- Job: one at each end of a servo motor's rotor core, clamping the sheets and anchoring a glass bandage that holds the magnets at 3,000 rpm. Sizes in mm from the core's end face, outwards, and from the axis.
- Shaft: 42.04 across, plate shrunk on; a shoulder or circlip bears on the plate at z = 8.
- Three 6 mm tie rods, radius 34, at 30°, 150° and 270°; nuts 10 across flats seat at z = 8.
- Magnets: outer radius 53.5, against the plate. They must not be short-circuited magnetically.
- Bandage: 0.4 thick, wound over the magnets and on to the plate.
- Securing ring: bore 105.92, shrunk over the plate from z = 3 outwards, on top of the bandage's edge.
- Axial room: 30.
- 4,000 a year.

Aluminium does not carry the magnets' flux round their ends as steel would, so the plates are turned from 6061 bar, parted off, faced and drilled.

The section is an L. An 8 mm web takes the clamping force from shoulder, circlip and nuts. A rim 15 mm long and 4 mm thick carries the bandage and the ring. Its inside radius of 49 mm leaves the nuts free for a spanner.

Next to the magnets the rim starts at their own radius, 53.5 mm, then slopes down to 52.6 mm at 31°, so that the tape bends by that angle and not over a square edge. The groove that follows is as deep as the tape is thick. The tape's outside therefore comes level with the rim at 53 mm, and the ring, 0.08 mm smaller in bore, grips both. The rod holes are 6.6 mm.

CAD program (OpenSCAD, mm):

```openscad
// End plate.

$fn = 192;
eps = 0.01;

CORE_D = 89;
CORE_BORE = 42;
ROD_HOLE = 6.6;
ROD_R = 34;
ROD_ANGLES = [30, 150, 270];
MAGNET_T = 9;
MAGNET_R = CORE_D / 2 + MAGNET_T;
BANDAGE_T = 0.4;
BANDAGE_LAP = 11;
PLATE_T = 8;
PLATE_L = 15;
RIM_IN = 49;
RIM_R = 53;
RIM_STEP = 2.5;
RIM_CHAMFER = 0.4;
BORE_CHAMFER = 0.3;

LAP_R = RIM_R - BANDAGE_T;
BORE_R = CORE_BORE / 2;

// The half section (r, z), with chamfers.
PLATE_OUTSIDE = [
    [MAGNET_R, 0],
    [MAGNET_R, 1],
    [LAP_R, RIM_STEP],
    [LAP_R, BANDAGE_LAP],
    [RIM_R, BANDAGE_LAP + BANDAGE_T],
    [RIM_R, PLATE_L - RIM_CHAMFER],
    [RIM_R - RIM_CHAMFER, PLATE_L]
];
PLATE_INSIDE = [
    [RIM_IN, PLATE_L],
    [RIM_IN, PLATE_T],
    [BORE_R + BORE_CHAMFER, PLATE_T],
    [BORE_R, PLATE_T - BORE_CHAMFER],
    [BORE_R, BORE_CHAMFER],
    [BORE_R + BORE_CHAMFER, 0]
];

module plate() {
    difference() {
        rotate_extrude()
            polygon(concat(PLATE_OUTSIDE, PLATE_INSIDE));
        for (a = ROD_ANGLES)
            rotate(a)
                translate([ROD_R, 0, -eps])
                    cylinder(d = ROD_HOLE, h = PLATE_T + 2 * eps);
    }
}

plate();
```
